Outer end of a generator on a small petrol engine: your part closes the housing and carries the wound stator inside the spinning magnets. The air gap is only 0.5 mm, so the stator must run true to the housing.

From the housing's end face, on the crank's axis:

- housing 106 mm outside, 94 mm bore, six M3 threads on a 100 mm circle;
- stator, 600 g: its clamping face, 41 mm across, lies 8 mm inside. It has a 24 mm bore and four M4 threads on a 31 mm circle;
- the crank nut, 13 mm across flats, must be reachable on the axis with a socket 18 mm in outside diameter.

Cooling air is drawn in through this end between the radii of 25 and 41 mm. Torque on the stator peaks at 4.5 N m, with hard vibration. Volume: 200 a year.

Concentricity rules here, so both locating diameters are turned in one chucking from 6061-T6. A 93.92 mm spigot, 1.5 mm deep, enters the housing, and a 23.9 mm seat enters the stator. Their clearances add up to 0.09 mm of offset at worst, against a gap of 0.5.

The plate is 2.5 mm thick. A 42 mm hub reaches in 8 mm to the stator's face, and four M4 screws pass right through it. A 20 mm bore lets the socket reach the crank nut.

Six kidney-shaped vents, 16 mm wide on a 33 mm radius, fill the ring left for air. The spokes between them are 5.5 mm wide and 4 mm thick with the spigot. At 4.5 N m each takes 4500 / 33 / 6 = 23 N sideways, about 9 MPa. Six 3.4 mm holes at the rim fasten the plate.

The model, in FreeCAD:

```python
"""Generator end plate. z = 0 is the face on the housing; the hub reaches in to the stator."""

import math
import FreeCAD as App
import Part
from FreeCAD import Vector

CLEAR = {2: 2.4, 2.5: 2.9, 3: 3.4, 4: 4.5, 5: 5.5, 6: 6.6}  # ISO 273 medium
LEAD_IN = 0.4
Z = Vector(0, 0, 1)


def polar(r, angle, z=0.0):
    return Vector(r * math.cos(math.radians(angle)), r * math.sin(math.radians(angle)), z)


def circle_of(d, count, z=0.0, start=0.0):
    return [polar(d / 2, start + k * 360 / count, z) for k in range(count)]


GEN_D = 106
GEN_BORE = 94
END_T, END_SPIGOT, END_HUB_D, END_HUB_H = 2.5, 1.5, 42, 8
END_VENTS, END_VENT_R, END_VENT_W, END_VENT_ARC = 6, 33, 16, 22
GEN_RIM_SCREWS = circle_of((GEN_D + GEN_BORE) / 2, 6, END_T, start=0)
GEN_STATOR_SCREWS = circle_of(31, 4, END_T, start=45)


def holes(places, d, depth):
    return [Part.makeCylinder(d / 2, depth, p, -Z) for p in places]


def turned(points):
    """A profile of (radius, z) points revolved about z."""
    profile = [Vector(x, 0, z) for x, z in points]
    face = Part.Face(Part.makePolygon(profile + profile[:1]))
    return face.revolve(Vector(0, 0, 0), Z, 360)


def vent_ring(z, count, radius, width, arc, height):
    """Kidney-shaped windows round the origin."""
    inner, outer, half = radius - width / 2, radius + width / 2, arc / 2
    start_tip = polar(radius, -half, z) + polar(width / 2, -half - 90)
    end_tip = polar(radius, half, z) + polar(width / 2, half + 90)
    edges = [
        Part.Arc(polar(outer, -half, z), polar(outer, 0, z), polar(outer, half, z)).toShape(),
        Part.Arc(polar(outer, half, z), end_tip, polar(inner, half, z)).toShape(),
        Part.Arc(polar(inner, half, z), polar(inner, 0, z), polar(inner, -half, z)).toShape(),
        Part.Arc(polar(inner, -half, z), start_tip, polar(outer, -half, z)).toShape(),
    ]
    vent = Part.Face(Part.Wire(edges)).extrude(Z * height)
    return [vent.rotated(Vector(0, 0, 0), Z, k * 360 / count) for k in range(count)]


r, spigot, hub = GEN_D / 2, (GEN_BORE - 0.08) / 2, END_HUB_D / 2
part = turned([
    (10, END_T), (r - LEAD_IN, END_T), (r, END_T - LEAD_IN), (r, 0),
    (spigot, 0), (spigot, LEAD_IN - END_SPIGOT), (spigot - LEAD_IN, -END_SPIGOT), (hub, -END_SPIGOT),
    (hub, -END_HUB_H), (11.95, -END_HUB_H), (11.95, -END_HUB_H - 1.6), (11.55, -END_HUB_H - 2), (10, -END_HUB_H - 2),
])
cutters = vent_ring(-END_SPIGOT, END_VENTS, END_VENT_R, END_VENT_W, END_VENT_ARC, END_T + END_SPIGOT)
cutters += holes(GEN_RIM_SCREWS, CLEAR[3], END_T)
cutters += holes(GEN_STATOR_SCREWS, CLEAR[4], END_T + END_HUB_H)

result = part.cut(cutters).removeSplitter()
Part.show(result)
```
